- Presses a small ceramic capillary cell back onto its seat when a hinged flap shuts over it. Two are used, one each side of a light path.
- Datum: the centre of the cell's front face.
- The cell's face is 20 mm wide and 14 mm high. The flap's inner face stops 2.8 mm in front of it.
- Keep clear: 2.5 mm either side of the centre, for the light.
- A groove 1.7 mm high runs across the face at mid-height. Fragile capillaries lie 1 mm down in it and must not be loaded.
- The flap is held by a small magnet, so each pad may push with 2 N at most.
- 50 °C, dark, dry; the flap is opened only to change the capillaries.
- 1000 a year.

A light, even push over a gap that varies a little is a job for soft foam. A metal spring would need its own fixing and would press on one point of a ceramic part.

Each pad is 4 mm thick in a 2.8 mm gap, so it is squeezed by 1.2 mm, or 30%. That takes up tolerances on flap and cell and still pushes. At 6 x 10 mm, less the groove, it presses on about 49 mm²; with a foam that gives 10 kPa at this squeeze, the force is 0.5 N, well within what the magnet allows.

Set 6.5 mm from the centre, a pad covers 3.5 to 9.5 mm, clear of the light and inside the cell's edge. It bridges the 1.7 mm groove and rests on the face above and below, so the capillaries carry nothing. The pads are laser-cut from flat sheet with 1 mm corners, which needs no tool, and are glued to the flap.

The model, in FreeCAD:

```python
"""Cell pad, drawn unsqueezed.

The origin is the centre of the pad's face toward the cell, not the brief's datum.
x points into the cell, y across it and z up. From the datum, the two pads are
centred at y = 6.5 and y = -6.5, with their glued faces at x = -2.8.
"""

import FreeCAD as App
import Part
from FreeCAD import Vector

pad = Part.makeBox(4, 6, 10, Vector(-4, -3, -5))

# Round the four edges along x
edges = [e for e in pad.Edges if e.BoundBox.XLength > 3]
result = pad.makeFillet(1, edges)

Part.show(result)
```
